Ten camera heads a year each need a cover that closes the side of a flameproof case and also carries the camera's focus stage inside. The case's flat side is 68 mm wide and 94 mm high, with a mouth of 46 × 66 mm, corners of 6.5 mm, an O-ring groove that begins 1.5 mm outside the mouth, and M3 threads at ±29.5 mm across and 0 and ±39 mm along from the mouth's centre. The stage, 30 × 61 mm, seats 7.5 mm inside the case's face on four M3 screws at ±11 and ±26 mm that reach in 4.5 mm; the test pressure is 10 bar, the flame path ahead of the ring must be 12.5 mm, and 3 mm of metal must remain behind any blind hole.

Lid and stage mount are one milled piece of 6061, so the camera's position depends on a single spigot and the stage can be fitted on the bench.

The spigot goes 11 mm into the mouth with 0.1 mm of gap; with the 1.5 mm across the face, that makes the 12.5 mm path. I leave it solid down to the stage's seat at 7.5 mm. The M3 holes, with run-on and drill point, are about 7.3 mm deep, so 3.2 mm remain to the outside of the 3 mm plate.

Beyond the seat only a 2 mm skirt continues. It leaves 61.8 mm for the 61 mm stage; a thicker one would foul it.

The plate is 68 mm wide, like the flat, and 90 mm long. At 10 bar the area within the ring, 49 × 69 mm, pushes with 3.4 kN, or 560 N on each of six countersunk M3 screws.

The model, in CadQuery:

```python
"""Head side cover. Carries the focus stage on its inner face, in blind holes."""

import math
import cadquery as cq

PITCH = {2.5: 0.45, 3: 0.5, 4: 0.7, 5: 0.8, 6: 1.0, 8: 1.25, 12: 1.5, 16: 1.5, 22: 1.5}
TAP_DRILL = {3: 2.5, 4: 3.3, 5: 4.2, 6: 5.0, 8: 6.8, 12: 10.5, 16: 14.5, 22: 20.5}
CLEAR = {3: 3.4, 4: 4.5, 5: 5.5, 6: 6.6, 8: 9.0}
SUNK_HEAD = 2.24  # ISO 10642, times the thread
FLAME_GAP = 0.1
LID_SPIGOT = 11
LID_SKIRT = 2
HEAD_COVER = 3
SIDE_MOUTH = (46, 66, 6.5)
SIDE_COVER_SCREWS = [(y, z) for y in (-29.5, 29.5) for z in (-39, 0, 39)]
STAGE_SCREWS = [(x, y) for x in (-11, 11) for y in (-26, 26)]
STAGE_SEAT = 7.5


def pad(start, end, width, length, radius):
    """A block with rounded corners between two levels of z."""
    return (
        cq.Workplane("XY", origin=(0, 0, start))
        .rect(width, length)
        .extrude(end - start)
        .edges("|Z")
        .fillet(radius)
    )


def round_mouth(start, end, mouth, grow):
    return pad(start, end, mouth[0] + 2 * grow, mouth[1] + 2 * grow, mouth[2] + grow)


def tap(size, engaged):
    """Blind tapped hole for a screw that goes in so far: the thread, the tap drill's run-on and its point."""
    thread, core = engaged + 2 * PITCH[size], TAP_DRILL[size] / 2
    depth = thread + 2 * PITCH[size]
    return (
        cq.Workplane("XZ")
        .polyline([
            (0, 0),
            (size / 2, 0),
            (size / 2, thread),
            (core, thread),
            (core, depth),
            (0, depth + core / math.tan(math.radians(59))),
        ])
        .close()
        .revolve(360, (0, 0), (0, 1))
    )


part = pad(0, HEAD_COVER, 68, 90, 3)
part = part.union(round_mouth(-LID_SPIGOT, 0, SIDE_MOUTH, -FLAME_GAP))
part = part.cut(round_mouth(-LID_SPIGOT, -STAGE_SEAT, SIDE_MOUTH, -FLAME_GAP - LID_SKIRT))

stage_hole = tap(3, 4.5)
for x, y in STAGE_SCREWS:
    part = part.cut(stage_hole.translate((x, y, -STAGE_SEAT)))

part = (
    part.faces(">Z")
    .workplane(origin=(0, 0, HEAD_COVER))
    .pushPoints(SIDE_COVER_SCREWS)
    .cskHole(CLEAR[3], SUNK_HEAD * 3, 90)
)

result = part
```
